To hold a kitchen grater on a smooth, dry worktop, this piece seals against it while its middle is drawn up by 4.2 mm with as much as 200 N. It has to hold at least 150 N. From the foot's centre on the worktop, z up, the stand's brim is 119 mm across and reaches from z 3 to 4.5, with a 4 mm wide notch at x −60; the stand's inner wall above it has a radius of about 55.5 mm. The pull comes through a steel disc, 38 mm across, centred at x −4 between z 1.5 and 4, with an upright lug 14 mm wide. A spring of 25 mm outside diameter and 1.5 mm wire stands on that disc. A smooth patch 140 mm across is available. Yearly need: 200,000.

The piece must stretch, seal and let go without a mark, so it is natural rubber of about 60 Shore A, pressed and cured round the steel disc, which needs no glue or screws.

The underside is flat, to trap as little air as possible before the lift. At a drop of 20 kPa, a circle 110 mm across holds 190 N.

The outside is 125 mm. A lip 7 mm high hooks over the stand's brim, and a nib in the groove fits the notch and keeps the pad from turning. The ring under the brim is 3 mm thick; the web inside it is 2.5 mm, as that is where the rubber stretches. A low ridge stands inside the stand's wall.

The middle thickens to 6.5 mm and buries the disc, with 1.5 mm of rubber under it. A round groove lets the spring stand on steel instead of sinking into rubber.

CAD program (OpenSCAD, mm):

```openscad
// Suction pad.

$fn = 96;
eps = 0.01;

PLAY = 0.25;  // a side, for the spring in its groove
PAD_R = 62.5;
PAD_T = 3;
LIP_H = 7;
LIP_T = 2.3;
WEB_T = 2.5;  // between ridge and middle, where it stretches
RIDGE_R = 55;
RIDGE_H = 5.5;
PAD_HUB_R = 21.5;
PAD_HUB_H = 6.5;
NIB_R = 1.8;  // keys the pad to the brim
NIB_X = -60;
BRIM_R = 59.5;  // the pad's lip hooks over it
BRIM_T = 1.5;
STRIP_T = 1.5;
DISC_T = 2.5;
LINK_X = -4;
DISC_R = 19;
DISC_Z = 1.5;
KEYING_D = 4;
KEYING_X = -12;
KEYING_PITCH = 10;
LUG_W = 14;
LUG_TOP = 19.5;
LUG_BEND_R = 2;
LUG_GAP = 2.5;
LUG_X = STRIP_T / 2;  // from the disc's middle to the lug's near face
LUG_ROOT_X = LUG_X - LUG_BEND_R;
SPRING_D = 25;
SPRING_WIRE = 1.5;
SPRING_Z = DISC_Z + DISC_T;

hook_z = PAD_T + BRIM_T + 0.1;
groove_r = SPRING_D / 2 + PLAY;
island_r = SPRING_D / 2 - SPRING_WIRE - PLAY;

function heading(from, to) = atan2(to[1] - from[1], to[0] - from[0]);

function arc(centre, r, start, sweep, steps = 12) =
    [for (i = [0 : steps]) centre + r * [cos(start + sweep * i / steps), sin(start + sweep * i / steps)]];

// The arc that rounds an outer corner of a counterclockwise profile.
function fillet(before, corner, after, r) =
    let (
        start = heading(before, corner),
        turn = (heading(corner, after) - start + 360) % 360,
        inward = start + turn / 2 + 90,
        centre = corner + r / cos(turn / 2) * [cos(inward), sin(inward)]
    )
    arc(centre, r, start - 90, turn);

// The rubber flows through these holes in the disc.
module keying_holes() {
    for (side = [-1, 1])
        translate([KEYING_X, side * KEYING_PITCH / 2])
            circle(d = KEYING_D);
}

module disc_outline() {
    difference() {
        circle(r = DISC_R);
        keying_holes();
        // window
        translate([LUG_ROOT_X, -(LUG_W + LUG_GAP) / 2])
            square([2 * DISC_R, LUG_W + LUG_GAP]);
        // slots
        for (side = [-1, 1])
            translate([LUG_ROOT_X - LUG_GAP / 2, side * (LUG_W + LUG_GAP) / 2])
                hull() {
                    circle(d = LUG_GAP);
                    translate([2 * DISC_R - LUG_GAP, 0])
                        circle(d = LUG_GAP);
                }
    }
}

module lug() {
    bend = [LUG_ROOT_X, DISC_Z + DISC_T + LUG_BEND_R];
    rotate([90, 0, 0])
        linear_extrude(LUG_W, center = true)
            polygon(concat(
                [[LUG_ROOT_X - 1, DISC_Z + DISC_T]],
                arc(bend, LUG_BEND_R, -90, 90, 24),
                [[LUG_X, LUG_TOP], [LUG_X + DISC_T, LUG_TOP]],
                arc(bend, LUG_BEND_R + DISC_T, 0, -90, 24),
                [[LUG_ROOT_X - 1, DISC_Z]]
            ));
}

module disc() {
    translate([0, 0, DISC_Z]) {
        linear_extrude(DISC_T)
            disc_outline();
        // bares the steel at the bottom of the spring's groove
        linear_extrude(DISC_T + eps)
            intersection() {
                disc_outline();
                difference() {
                    circle(r = groove_r);
                    circle(r = island_r);
                }
            }
    }
    lug();
}

module sheet() {
    lip_base = [PAD_R, 0];
    lip_outer = [PAD_R - 0.2, LIP_H];
    lip_inner = [PAD_R - LIP_T, LIP_H];
    hook_tip = [BRIM_R - 0.8, hook_z + 0.8];
    ridge_foot = [RIDGE_R, PAD_T];
    ridge_outer = [RIDGE_R - 1, RIDGE_H];
    ridge_inner = [RIDGE_R - 2.5, RIDGE_H];
    web_edge = [RIDGE_R - 3.5, WEB_T];
    rotate_extrude($fn = 288)
        polygon(concat(
            [[0, 0], lip_base],
            fillet(lip_base, lip_outer, lip_inner, 1),
            fillet(lip_outer, lip_inner, hook_tip, 1),
            [hook_tip, [BRIM_R - 0.8, hook_z], [BRIM_R + 0.3, hook_z], [BRIM_R + 0.3, PAD_T], ridge_foot],
            fillet(ridge_foot, ridge_outer, ridge_inner, 0.5),
            fillet(ridge_outer, ridge_inner, web_edge, 0.5),
            [web_edge, [0, WEB_T]]
        ));
}

module hub() {
    foot = [PAD_HUB_R + 2, WEB_T];
    shoulder = [PAD_HUB_R - 0.5, PAD_HUB_H];
    groove_edge = [groove_r + 0.3, PAD_HUB_H];
    rotate_extrude()
        polygon(concat(
            [[0, WEB_T - eps], [PAD_HUB_R + 2, WEB_T - eps], foot],
            fillet(foot, shoulder, groove_edge, 2),
            [groove_edge, [groove_r, SPRING_Z], [island_r, SPRING_Z],
             [island_r - 0.3, PAD_HUB_H], [0, PAD_HUB_H]]
        ));
}

module nib() {
    translate([NIB_X, 0, PAD_T - eps])
        cylinder(r = NIB_R, h = hook_z - PAD_T + 2 * eps);
}

// A flat sheet, a lip that hooks over the pedestal's brim, an inner ridge, and a thick middle
// round the disc, in whose groove the spring stands on the steel.
module pad_body() {
    sheet();
    translate([LINK_X, 0, 0])
        hub();
    nib();
}

difference() {
    pad_body();
    translate([LINK_X, 0, 0])
        disc();
}
```
